- Purpose: hold a safety laser scanner in a vehicle's corner and let it be aimed.
- Datum: middle of the scanner's underside; x is the way it looks, z up.
- Scanner: 60 x 60 mm, 250 g. Its back is at x = −30, with M4 threads at y = ±16, z = 20.
- Three upright M5 studs stand at (−54, −41), (−54, 41) and (−95, 0). They rise from a steel face at z = −41 and end at about z = −10.
- The scan plane must dip by 1° and be adjustable by fractions of a degree, in pitch and roll.
- Shaken by driving over floor joints; dry.
- 200 a year.

Aiming in two directions asks for three points, and the studs give them. What remains is an angle between the studs and the scanner's back: 4 mm aluminium, laser-cut and bent once. It carries only 250 g, so sheet is stiff enough and light.

The foot lies at z = −25 to −21. That leaves 16 mm above the steel for a nut under the plate, and about 10 mm of stud for one on top. The foot spreads to the two side studs and narrows to the rear one.

One turn of the rear nut is 0.8 mm over 41 mm, or 1.1°, so a sixth of a turn moves the beam by 0.2°. The 5.5 mm holes let the plate lean without binding.

The upright is 60 mm wide like the scanner. It ends 8 mm above the centres of the two 4.5 mm screw holes.

The part in CadQuery (millimetres):

```python
"""Scanner bracket."""

import cadquery as cq

SCANNER_SIDE = 60
SCANNER_STUDS, SCANNER_FOOT = [(-54, -41), (-54, 41), (-95, 0)], -25  # from the scanner; nuts on three studs aim it
SCANNER_HOLES = [(-16, 20), (16, 20)]
PLATE_T = 4
CLEAR = {3: 3.4, 4: 4.5, 5: 5.5, 6: 6.6, 8: 9, 10: 11}

SCANNER_BACK = -SCANNER_SIDE / 2

half_w = SCANNER_SIDE / 2
top = SCANNER_HOLES[0][1] + 8
_, (wing, span), (tail, _) = SCANNER_STUDS
half = [(wing + 12, half_w), (wing + 8, span + 9), (wing - 8, span + 9), (tail - 9, 7)]

# folded sheet, with bends of inside radius PLATE_T
inner = (SCANNER_BACK - PLATE_T, SCANNER_FOOT + PLATE_T)
bracket = (
    cq.Workplane("XZ")
    .polyline([
        (wing, SCANNER_FOOT),
        (SCANNER_BACK, SCANNER_FOOT),
        (SCANNER_BACK, top),
        (inner[0], top),
        inner,
        (wing, inner[1]),
    ])
    .close()
    .extrude(half_w, both=True)
    .edges(cq.selectors.NearestToPointSelector((inner[0], 0, inner[1])))
    .fillet(PLATE_T)
    .edges("|Y and >X and <Z")
    .fillet(2 * PLATE_T)
)

foot = (
    cq.Workplane("XY", origin=(0, 0, SCANNER_FOOT))
    .polyline(half + [(a, -b) for a, b in reversed(half)])
    .close()
    .extrude(PLATE_T)
)
stud_holes = (
    cq.Workplane("XY", origin=(0, 0, SCANNER_FOOT))
    .pushPoints(SCANNER_STUDS)
    .circle(CLEAR[5] / 2)
    .extrude(PLATE_T)
)
scanner_holes = (
    cq.Workplane("YZ", origin=(SCANNER_BACK, 0, 0))
    .pushPoints(SCANNER_HOLES)
    .circle(CLEAR[4] / 2)
    .extrude(-PLATE_T)
)

result = bracket.union(foot).cut(stud_holes).cut(scanner_holes)
```
